This is the open-topped body of a small indoor combat robot, 150 a year. From the axle's midpoint, y forward and z up from the underside, it holds two 16 mm gearmotors on the line y 0, z 15, gearbox faces at x ±41, each under a clamp 18 mm long and 31 mm wide over its ears, which M2 screws draw down from below at (±35, ±12.5); it shields 63.5 mm wheels lying between x ±44.25 and ±66.25, and houses a 45 x 17 x 12 mm battery, 32 x 38 and 16 x 26 mm controllers, a receiver, connectors, and a jack with an M6 neck at (35, -22). A lid seats at z 30, and at z 27.5 round four 3.5 mm bolts at (±28.5, 40 and 100), with a 41 mm wide bulkhead at y 102 to 105; it carries a weapon at (0, 130), whose 46 mm boss passes the front and whose bar sweeps 65 mm round, 3.75 mm below the underside, bringing 400 N recoils, while side and rear take 100 N.

The body must shield the wheels and take the lid's blows at its bolts, at little mass. I print it in PLA on its underside, so blows run along the layers, and it needs no supports.

A 5 mm guard runs outside and behind wheel wells that clear the tyres by 3.25 mm at front and rear. The floor and the tub's walls beside the wheels are only 2 mm. Saddles under the gearboxes and flared notches for the shafts let complete drives drop in from above.

The rear bolts pass through 9 mm posts with coned feet. The front posts are left standing in the tub's corners, and the tub is open between them for the bulkhead. A bay of 25 mm radius lets the weapon's boss pass.

The front bolt heads lie over the bar's sweep, so they are sunk 1 mm. Each recess closes as a slot and then a square, so every layer is a straight bridge. Low fences, piers and tie plinths locate the electrics.

CAD program (CadQuery, mm):

```python
"""Chassis."""

import cadquery as cq
from math import cos, radians, sin

UP = (True, True, False)
SIDES = (-1, 1)  # left, right; +y is forward
PLAY = 0.2  # round whatever drops into a printed pocket
LEAD_IN, EDGE_BREAK = 0.5, 0.3
LAYER = 0.25  # of the printed pieces
UNC6_HOLE = 3.9
M2_HOLE = 2.4
BODY_H = 30
AXLE_H = BODY_H / 2
GUARD_X, REAR_Y, CORNER_R = 74.5, -40, 10
FOOT_IN, FOOT_H = 3, 4.5  # chamfer of the lower edge
TUB_X = 43
WEAPON_Y = 130
BOLT_X, BOLT_YS = 28.5, (40, 100)
FLANK, NOSE_R = 30, 20.5  # the flanks close in on a round nose
FRONT_Y, BAY_R = 109, 25  # front face, and its bay, through which the bar's boss comes down with the lid
GUARD_T, WALL_T, FLOOR_T, INNER_R = 5, 2, 2, 2
WELL_Y, RIB_T = 35, 2  # each wheel well ends at a cross rib
POST_D, POST_FOOT = 9, 1.5
HEAD_RECESS, HEAD_SINK = 7.2, 1  # the front bolts' heads lie over the bar's sweep, and are sunk clear of its flex
FENCE_T, FENCE_H = 1.5, 4  # pockets for the electrics
BACK_Y = REAR_Y + GUARD_T
BOLTS = [(side * BOLT_X, y) for y in BOLT_YS for side in SIDES]
LID_PLAY = 0.3  # to the chassis, wherever it reaches down into it
PAD_T, PAD_Y = 2.5, 92  # the lid is thicker by this from the front bolts to its nose
GEARBOX_D, GEARBOX_L = 16, 14
CAN_FLATS = 12
BUSH_D = 6
GEARBOX_X = TUB_X - WALL_T
NOTCH_W, NOTCH_MOUTH = BUSH_D + 2 * LID_PLAY, 20  # the bush drops into a flared notch in the tub's wall
CLAMP_SCREW_Y, CLAMP_SCREW_IN = 12.5, 6
SADDLE_H = 9
JACK_AT = (35, -22)
JACK_NECK_D = 6
JACK_PANEL = 2.5
JACK_BODY = (9, 10.5, 10)
JACK_OFF = -0.75
BATTERY = (45, 17, 12)
BATTERY_Y = 27
BATTERY_PLAY = 0.6
SLEEVE_T = 2
SLEEVE_SQUEEZE = 0.5
PIER_X, PIER_T, HORN_T, HORN_H = 9, 3, 4, 7  # the pack lies on two piers, right under the lid, and all wires pass beneath it
STOP_W, STOP_L = 8, 5  # at its ends
CUSHION = SLEEVE_T - SLEEVE_SQUEEZE
BATTERY_Z = BODY_H - CUSHION - BATTERY[2]
LEVER = (18.7, 8.3, 18.6)
LEVER_XS = {"red": -3.6, "black": 17}
LEVER_Y = BACK_Y + PLAY + LEVER[1] / 2
RECEIVER = (22, 16, 4.5)
RECEIVER_X = -28.5
RECEIVER_Y = BACK_Y + PLAY + RECEIVER[1] / 2
PLINTH_H, PLINTH_W, TUNNEL_W, TUNNEL_H, ROOF_L = 3.5, 7, 3.5, 2, 3
ESC = (16, 26, 6)
ESC_AT = (7, 66)
BOARD = (32, 38, 1.6)
BOARD_AT = (-23, 69)
BOARD_TIE_X = -2
XT30 = (10.2, 21, 5.2)
XT30_AT = (26.5, 72)
RCY = (5.6, 22, 3.8)
RCY_AT = (-13, -3)
PILLAR_L = 7
XT30_Z = BODY_H - PLAY - XT30[0] / 2
BALANCE = (7.5, 9.8, 4.1)
BALANCE_X = -32.5
FUSE, FUSE_Y = (8.8, 10.9, 3.8), 57
BLADE_PITCH = 8.1
RECEPTACLE = (14, 4.4, 2.8)  # sleeved, for a 2.8 x 0.8 blade
FUSE_X = GEARBOX_X - PLAY - FUSE[2] / 2
FUSE_H = BLADE_PITCH + RECEPTACLE[1]


def flank_x(y, inset=0):
    """Half the width between the flanks at y, inset inside their outer faces."""
    return (NOSE_R - inset + (WEAPON_Y - y) * sin(radians(FLANK))) / cos(radians(FLANK))


def flank_y(x, inset=0):
    return WEAPON_Y - (x * cos(radians(FLANK)) - NOSE_R + inset) / sin(radians(FLANK))


def mirrored(*right):
    """A whole outline from the corners of its right half, rear to front."""
    return [*right, *[(-x, y) for x, y in reversed(right)]]


def block(length, width, height):
    """A box that stands on the origin."""
    return cq.Workplane("XY").box(length, width, height, centered=UP)


def turned(part):
    """A quarter turn about z."""
    return part.rotate((0, 0, 0), (0, 0, 1), 90)


def fence(size, height=FENCE_H, play=PLAY):
    """A low wall round a part of that size, with a lead-in."""
    x, y = size[0] / 2 + play, size[1] / 2 + play
    inside = cq.selectors.BoxSelector((-x - LEAD_IN, -y - LEAD_IN, 0), (x + LEAD_IN, y + LEAD_IN, 2 * height))
    return (
        block(2 * (x + FENCE_T), 2 * (y + FENCE_T), height)
        .cut(block(2 * x, 2 * y, height))
        .edges(">Z")
        .edges(inside)
        .chamfer(LEAD_IN)
    )


def rails(width, length, height=FENCE_H):
    """Two low walls along y, for a part of that width to lie between."""
    return cq.Workplane("XY").rarray(width + 2 * PLAY + FENCE_T, 1, 2, 1).rect(FENCE_T, length).extrude(height)


def notch_x(z):
    """Half the width of a shaft's notch at that height of the chassis."""
    return (NOTCH_W + (NOTCH_MOUTH - NOTCH_W) * (z - AXLE_H) / (BODY_H - AXLE_H)) / 2


def cradle(gap, seat, cheek_t, cheek_h, length):
    """A pier with two cheeks, for a part to lie between; it stands on the floor, and the gap runs along y."""
    return (
        block(gap + 2 * cheek_t, length, seat + cheek_h - FLOOR_T)
        .cut(block(gap, length, cheek_h).translate((0, 0, seat - FLOOR_T)))
        .edges("|Y and >Z")
        .edges("not (<X or >X)")
        .chamfer(LEAD_IN)
    )


def plinth(length):
    """A block along x with a channel for a cable tie, roofed at both ends."""
    return (
        block(length, PLINTH_W, PLINTH_H)
        .cut(block(length, TUNNEL_W, TUNNEL_H))
        .cut(block(length - 2 * ROOF_L, TUNNEL_W, PLINTH_H))
    )


def head_recess():
    """The room for a sunk bolt head; its ceiling closes as a slot and then a square, so that each layer is a straight bridge."""
    recess = cq.Workplane("XY").circle(HEAD_RECESS / 2).extrude(HEAD_SINK)
    for layers, length in ((1, HEAD_RECESS), (2, UNC6_HOLE)):
        height = HEAD_SINK + layers * LAYER
        round_room = cq.Workplane("XY").circle(HEAD_RECESS / 2).extrude(height)
        recess = recess.union(block(UNC6_HOLE, length, height).intersect(round_room))
    return recess


# guard and flanks
outline = mirrored((GUARD_X, REAR_Y), (GUARD_X, flank_y(GUARD_X)), (flank_x(FRONT_Y), FRONT_Y))
plan = cq.Sketch().polygon([*outline, outline[0]]).vertices("<Y").fillet(CORNER_R)
chassis = cq.Workplane("XY").placeSketch(plan).extrude(BODY_H).faces("<Z").edges().chamfer(FOOT_H, FOOT_IN)

# wheel wells, the windows ahead of them, and the bay for the weapon motor
well = (
    cq.Workplane("XY")
    .polyline([(TUB_X, BACK_Y), (GUARD_X - GUARD_T, BACK_Y), (GUARD_X - GUARD_T, WELL_Y), (TUB_X, WELL_Y)])
    .close()
    .extrude(BODY_H)
    .edges("|Z and >X and <Y")
    .fillet(CORNER_R - GUARD_T)
    .edges("|Z and (<X or >Y)")
    .fillet(INNER_R)
)
window = (
    cq.Workplane("XY")
    .polyline([(TUB_X, WELL_Y + RIB_T), (flank_x(WELL_Y + RIB_T, GUARD_T), WELL_Y + RIB_T), (TUB_X, flank_y(TUB_X, GUARD_T))])
    .close()
    .extrude(BODY_H)
    .edges("|Z")
    .fillet(INNER_R)
)
for opening in (well, window):
    chassis = chassis.cut(opening).cut(opening.mirror("YZ"))
chassis = chassis.cut(cq.Workplane("XY").moveTo(0, WEAPON_Y).circle(BAY_R).extrude(BODY_H))

# tub, open at the front between the posts that are left in its corners
post_x, post_y = NOSE_R + LID_PLAY, BOLT_YS[1] - POST_D / 2
post_corners = cq.selectors.BoxSelector((-post_x - PLAY, post_y - PLAY, 0), (post_x + PLAY, post_y + PLAY, 2 * BODY_H))
tub = (
    cq.Workplane("XY", origin=(0, 0, FLOOR_T))
    .polyline(mirrored((GEARBOX_X, BACK_Y), (GEARBOX_X, flank_y(GEARBOX_X, GUARD_T)), (flank_x(post_y, GUARD_T), post_y), (post_x, post_y), (post_x, FRONT_Y)))
    .close()
    .extrude(BODY_H)
    .edges("|Z")
    .edges(post_corners)
    .fillet(POST_D / 2)
    .faces("<Z")
    .edges("%CIRCLE")
    .chamfer(POST_FOOT)
    .edges("|Z and <Y")
    .fillet(INNER_R)
)
chassis = chassis.cut(tub)
post_h = BODY_H - PAD_T - FLOOR_T
post = (
    cq.Workplane("XZ")
    .polyline([(0, 0), (POST_D / 2 + POST_FOOT, 0), (POST_D / 2, POST_FOOT), (POST_D / 2, post_h), (0, post_h)])
    .close()
    .revolve(360, (0, 0, 0), (0, 1, 0))
)
for x, y in BOLTS[:2]:
    chassis = chassis.union(post.translate((x, y, FLOOR_T)))

# step for the lid's pad, and a flared gate for its beams and bulkhead
step_z = BODY_H - PAD_T
step = (
    cq.Workplane("XY", origin=(0, 0, step_z))
    .polyline(mirrored((flank_x(PAD_Y, GUARD_T), PAD_Y), (flank_x(FRONT_Y, GUARD_T), FRONT_Y)))
    .close()
    .extrude(PAD_T)
)
gate = (
    cq.Workplane("XZ", origin=(0, FRONT_Y, 0))
    .polyline(mirrored((post_x, step_z - 4 * LEAD_IN), (post_x + 2 * LEAD_IN, step_z)))
    .close()
    .extrude(FRONT_Y - post_y)
)
chassis = chassis.cut(step).cut(gate)

# gearbox saddles, and notches for the shafts
saddle_l = GEARBOX_L - LEAD_IN
saddle = (
    cq.Workplane("YZ", origin=(GEARBOX_X, 0, 0))
    .moveTo(0, SADDLE_H / 2)
    .rect(CAN_FLATS - PLAY, SADDLE_H)
    .extrude(-saddle_l)
    .moveTo(0, AXLE_H)
    .circle(GEARBOX_D / 2)
    .cutBlind(-saddle_l)
)
notch = (
    cq.Workplane("YZ", origin=(GEARBOX_X, 0, 0))
    .polyline(mirrored(*[(notch_x(z), z) for z in (AXLE_H, BODY_H)]))
    .close()
    .extrude(WALL_T)
    .moveTo(0, AXLE_H)
    .circle(NOTCH_W / 2)
    .extrude(WALL_T)
)
chassis = chassis.union(saddle).union(saddle.mirror("YZ")).cut(notch).cut(notch.mirror("YZ"))

# piers and end stops for the battery, and a pillar for its plug
pier = turned(cradle(BATTERY[1] + 2 * CUSHION, BATTERY_Z - CUSHION, HORN_T, HORN_H, PIER_T))
for side in SIDES:
    chassis = chassis.union(pier.translate((side * PIER_X, BATTERY_Y, FLOOR_T)))
stop_h = BATTERY_Z + FENCE_H - FLOOR_T
stop = (
    block(FENCE_T, STOP_W, stop_h)
    .translate((FENCE_T / 2, 0, 0))
    .union(block(STOP_L, FENCE_T, stop_h).translate((STOP_L / 2, 0, 0)))
    .translate((BATTERY[0] / 2 + BATTERY_PLAY, BATTERY_Y, FLOOR_T))
)
chassis = chassis.union(stop).union(stop.mirror("YZ"))
pillar = cradle(XT30[2] + 2 * PLAY, XT30_Z - XT30[0] / 2, FENCE_T, FENCE_H, PILLAR_L)
chassis = chassis.union(pillar.translate((*XT30_AT, FLOOR_T)))

# pockets for receiver, lever connectors, jack, plugs and fuse
chassis = chassis.union(fence(RECEIVER).translate((RECEIVER_X, RECEIVER_Y, FLOOR_T)))
for x in LEVER_XS.values():
    chassis = chassis.union(fence(LEVER, 2 * FENCE_H).translate((x, LEVER_Y, FLOOR_T)))
jack = fence(JACK_BODY).union(block(JACK_BODY[0] + FENCE_T, JACK_BODY[1] + FENCE_T, JACK_PANEL - FLOOR_T))
chassis = (
    chassis.union(jack.translate((JACK_AT[0], JACK_AT[1] + JACK_OFF, FLOOR_T)))
    .union(rails(RCY[0], RCY[1] / 2).translate((*RCY_AT, FLOOR_T)))
    .union(turned(rails(BALANCE[1], BALANCE[0] / 2)).translate((BALANCE_X, BATTERY_Y, FLOOR_T)))
    .union(rails(FUSE[2], FUSE[0], FUSE_H / 2).translate((FUSE_X, FUSE_Y, FLOOR_T)))
)

# plinths and end stops for the controllers
esc = plinth(ESC[0])
board = turned(plinth(BOARD[1])).translate((BOARD_TIE_X, 0, 0))
for end in SIDES:
    esc = esc.union(
        block(ESC[0] / 2, 2 * FENCE_T + 2 * PLAY, PLINTH_H).translate((0, end * (ESC[1] / 2 - FENCE_T), 0))
    ).union(
        block(ESC[0] / 2, FENCE_T, PLINTH_H + FENCE_T).translate((0, end * (ESC[1] / 2 + PLAY + FENCE_T / 2), 0))
    )
    board = board.union(
        block(2 * FENCE_T + 2 * PLAY, BOARD[1] / 2, PLINTH_H).translate((end * (BOARD[0] / 2 - FENCE_T), 0, 0))
    ).union(
        block(FENCE_T, BOARD[1] / 2, PLINTH_H + BOARD[2]).translate((end * (BOARD[0] / 2 + PLAY + FENCE_T / 2), 0, 0))
    )
chassis = chassis.union(esc.translate((*ESC_AT, FLOOR_T))).union(board.translate((*BOARD_AT, FLOOR_T)))

# holes from below: lid bolts, clamp screws, jack
bolt_hole = (
    cq.Workplane("XZ")
    .polyline([(0, 0), (UNC6_HOLE / 2 + EDGE_BREAK, 0), (UNC6_HOLE / 2, EDGE_BREAK), (UNC6_HOLE / 2, BODY_H), (0, BODY_H)])
    .close()
    .revolve(360, (0, 0, 0), (0, 1, 0))
)
for x, y in BOLTS:
    chassis = chassis.cut(bolt_hole.translate((x, y, 0)))
for x, y in BOLTS[2:]:
    chassis = chassis.cut(head_recess().translate((x, y, 0)))
clamp_holes = (
    cq.Workplane("XY")
    .rarray(2 * (GEARBOX_X - CLAMP_SCREW_IN), 2 * CLAMP_SCREW_Y, 2, 2)
    .circle(M2_HOLE / 2)
    .extrude(FLOOR_T)
)
jack_hole = cq.Workplane("XY").moveTo(*JACK_AT).circle(JACK_NECK_D / 2 + PLAY).extrude(JACK_PANEL)
chassis = chassis.cut(clamp_holes).cut(jack_hole)

result = chassis
```
